The shaft of a small servo motor is located by one ball bearing in the front flange. Its outer ring must be held against the flange's shoulder from the winding's side.

- Bearing: 32 across. The outer ring's face runs from 27.2 to 32 diameter and stands 0.2 proud of the flange. Nothing may touch the parts inside it.
- Flange: four M2.5 threads, 6 deep, 19.5 from the axis and 90° apart.
- Around it: the motor's bore, 49 across.
- The live winding begins 5.3 behind the bearing's face; stay at least 2 away from it, screws included.
- It goes over the shaft, 17 across at this point, before the bearing does.
- Load: 50 N along the shaft, away from the shoulder.
- Dry inside, up to 120 °C. 600 a year.

A flat ring does the job. It is laser-cut from 2.5 mm S235, drilled and countersunk in a jig, and zinc plated against rust.

The 29 bore overlaps the bearing's outer ring by 1.5 mm all round and stays clear of the shield and inner ring. The outside is 47, 1 mm clear of the motor's bore, which leaves 1.2 mm of metal outside the screw heads.

The bearing stands 0.2 proud, so the screws press the plate on the ring and not on the flange. The 50 N comes to 12.5 N a screw, far below what an M2.5 holds; thickness is set by the countersink and by stiffness between screws.

Countersunk heads lie flush, so the winding is 2.8 mm away. An M2.5 x 8 enters the flange by about 5.3 mm.

The model, in CadQuery:

```python
"""Bearing retainer."""

import cadquery as cq

SCREWS = {2.5: (0.45, 2.9, 4.5, 2), 3: (0.5, 3.4, 5.5, 2.5)}
SMALL = 2.5
SUNK_HEAD = 5.6
RETAINER_D, RETAINER_BORE, RETAINER_T, RETAINER_SCREWS = 47, 29, 2.5, 19.5  # the screws' distance from the axis


def pinwheel(y, z):
    """A place and its three images, a quarter turn apart."""
    return [(y, z), (-z, y), (-y, -z), (z, -y)]


def ring(bore, outside, width):
    """A plain ring that stands on Z = 0."""
    return cq.Workplane("XY").circle(outside / 2).circle(bore / 2).extrude(width)


retainer = (
    ring(RETAINER_BORE, RETAINER_D, RETAINER_T)
    .faces(">Z")
    .workplane(origin=(0, 0, RETAINER_T))
    .pushPoints(pinwheel(RETAINER_SCREWS, 0))
    .cskHole(SCREWS[SMALL][1], SUNK_HEAD, 90)
)

result = retainer
```
